Two long lift bars, one each side of a machine, rest on rollers and carry a plate on jacks. The jacks stand outboard of the rollers, so each bar tries to roll over. This part joins the bars' rear ends and stops that.

- Datum: machine's middle, and mid-height of the lift bars.
- Lift bar ends: flat, 12 high, from 158 to 208 either side. M4 threads, 10 deep, at ±176 and ±194, on the datum height.
- Rollers at ±153.5. Rear jacks at ±193, front jacks at ±173.
- Load: 50 N on one side of the plate, shared by its two jacks. A rear jack should sink less than 0.02 from this part's bending.
- Room: 22 behind the bar ends, 23 above the datum, 202 to either side.
- One per machine, 60 a year.

The moment is 25 N × 39.5 mm at the rear jack plus 25 × 19.5 at the front one, about 1.5 N m. Strength is no issue; the angle at the loaded end is.

Standing on edge, a bar 25 high and 8 thick has I = 10 400 mm⁴. Over the 307 mm between rollers its end turns by 1475 × 307 / (3 × 69 000 × 10 400) = 0.21 mrad, which lets the rear jack down 0.008 mm. The same bar laid flat would let it down nearly ten times as far, about 0.08.

So it is a plain 6061-T6 flat, milled all round to 400 × 25 × 8. Its lower edge is flush with the lift bars and the rest stands up, to 19 above the datum, inside the 23 available. Four 4.5 mm clearance holes match the threads. The two screws at each end are 18 apart and take the moment as about 80 N each.

CAD program (CadQuery, mm):

```python
"""Cross bar. On edge, it keeps the lift bars from rolling under the jacks.

Drawn as seen from the rear: y runs up from the lift bars' mid-height, z to the rear from their ends.
"""

import cadquery as cq

SIDES = (1, -1)  # right, then left
CLEARANCE = {2: 2.4, 2.5: 2.9, 3: 3.4, 4: 4.5, 5: 5.5, 6: 6.6}
BAR_T = 12
CROSS_BAR_L, CROSS_BAR_H, CROSS_BAR_T, CROSS_BOLTS = 400, 25, 8, (176, 194)

bar = (
    cq.Workplane("XY")
    .box(CROSS_BAR_L, CROSS_BAR_H, CROSS_BAR_T, centered=(True, False, False))
    .translate((0, -BAR_T / 2, 0))
    .faces(">Z")
    .workplane(origin=(0, 0, CROSS_BAR_T))
    .pushPoints([(side * x, 0) for side in SIDES for x in CROSS_BOLTS])
    .hole(CLEARANCE[4])
)

result = bar
```
